Standing above a servo's motor on a fixed 2 mm h6 axle, this pinion takes 0.14 N m at stall from a brass wheel and passes it to a 35-tooth wheel of module 0.4, shifted inward by 0.45 module, at 9 mm centres. From the pinion's lower end, the brass wheel's crown occupies z = 0.1 to 1.9 and the driven wheel's face z = 2.4 to 4.8, within 5.0 mm of free height between a nylon support and a bush. It runs in grease at up to 930 rpm, and the yearly need is 30,000.

Centres of 9 mm at module 0.4 mean 45 teeth in all, so this gear has ten. Ten teeth need a shift of 0.41 module to escape undercutting, and 0.45 gives that and suits the mating wheel.

The tooth force is 0.14 / 0.002 = 70 N on a gear only 5 mm across, which asks for hard flanks. It is turned from 16MnCr5, reamed, hobbed and case-hardened. The 2.03 mm running bore leaves 0.66 mm below the tooth roots.

For the joint, the lowest 1.9 mm of the teeth is turned down to 4.4 mm. These stubs press into a toothed hole in the brass crown and bite into it, and the full teeth above form a shoulder. The seat is 0.1 mm longer than the crown is thick, so the steel end takes the rubbing on the support and the brass stays clear. At 4.8 mm long the pinion keeps 0.2 mm of end play.

CAD program (CadQuery, mm):

```python
"""Second pinion."""

import math
import cadquery as cq

PRESSURE_ANGLE, SHIFT, PINION_ADDENDUM, BACKLASH = 20, 0.45, 0.85, 0.02


class Gear:
    def __init__(self, teeth, module, shift, addendum=1, thinned=BACKLASH):
        self.teeth = teeth
        self.module = module
        self.shift = shift
        self.thinned = thinned
        self.pitch_r = teeth * module / 2
        self.tip_r = self.pitch_r + module * (addendum + shift)
        self.root_r = self.pitch_r - module * (1.25 - shift)


SECOND_PINION = Gear(10, 0.4, SHIFT, PINION_ADDENDUM)
END_PLAY, EDGE = 0.1, 0.1
AXLE_D = 2  # the fixed axle, h6
RUNNING_BORE = AXLE_D + 0.03
BRIDGE_TOP = 28.3
BUSH_FLANGE_T = 0.3
CEILING = 33.6  # underside of the top cover's bosses
STACK_TOP = CEILING - BUSH_FLANGE_T - END_PLAY
SECOND_Z = BRIDGE_TOP + END_PLAY
SECOND_SEAT_D = 4.4
SECOND_SEAT_L = 1.9
SECOND_L = STACK_TOP - SECOND_Z


def polar(r, angle):
    return r * math.cos(math.radians(angle)), r * math.sin(math.radians(angle))


def bore_profile(d, z0, z1, mouth=EDGE):
    """A through hole with both mouths chamfered, from the top down."""
    return [(d / 2 + mouth, z1), (d / 2, z1 - mouth), (d / 2, z0 + mouth), (d / 2 + mouth, z0)]


def tooth_gaps(gear, length):
    """The gaps between involute teeth; a tooth is centred on +x."""
    alpha = math.radians(PRESSURE_ANGLE)
    base_r = gear.pitch_r * math.cos(alpha)
    thickness = gear.module * (math.pi / 2 + 2 * gear.shift * math.tan(alpha)) - gear.thinned
    involute = lambda a: math.tan(a) - a
    half_gap = lambda r: 180 / gear.teeth - math.degrees(thickness / (2 * gear.pitch_r) + involute(alpha) - involute(math.acos(min(1, base_r / r))))
    start, end = base_r, gear.tip_r + 0.02
    middle = (start + end) / 2
    gap = (
        cq.Workplane("XY")
        .moveTo(*polar(gear.root_r, -half_gap(start)))
        .lineTo(*polar(start, -half_gap(start)))
        .threePointArc(polar(middle, -half_gap(middle)), polar(end, -half_gap(end)))
        .lineTo(end + gear.module, 0)
        .lineTo(*polar(end, half_gap(end)))
        .threePointArc(polar(middle, half_gap(middle)), polar(start, half_gap(start)))
        .lineTo(*polar(gear.root_r, half_gap(start)))
        .threePointArc((gear.root_r, 0), polar(gear.root_r, -half_gap(start)))
        .close()
        .extrude(length)
    )
    return cq.Workplane("XY").polarArray(0, 180 / gear.teeth, 360, gear.teeth).eachpoint(gap.val())


def pinion_profile(gear, length, seat_d, seat_l):
    """The blank of a pinion, from its seat end at z = 0."""
    return [(seat_d / 2 - EDGE, 0), (seat_d / 2, EDGE), (seat_d / 2, seat_l), (gear.tip_r, seat_l), (gear.tip_r, length - EDGE), (gear.tip_r - EDGE, length)]


profile = pinion_profile(SECOND_PINION, SECOND_L, SECOND_SEAT_D, SECOND_SEAT_L)

result = (
    cq.Workplane("XZ")
    .polyline(profile + bore_profile(RUNNING_BORE, 0, SECOND_L))
    .close()
    .revolve(360, (0, 0, 0), (0, 1, 0))
    .cut(tooth_gaps(SECOND_PINION, SECOND_L))
)
```
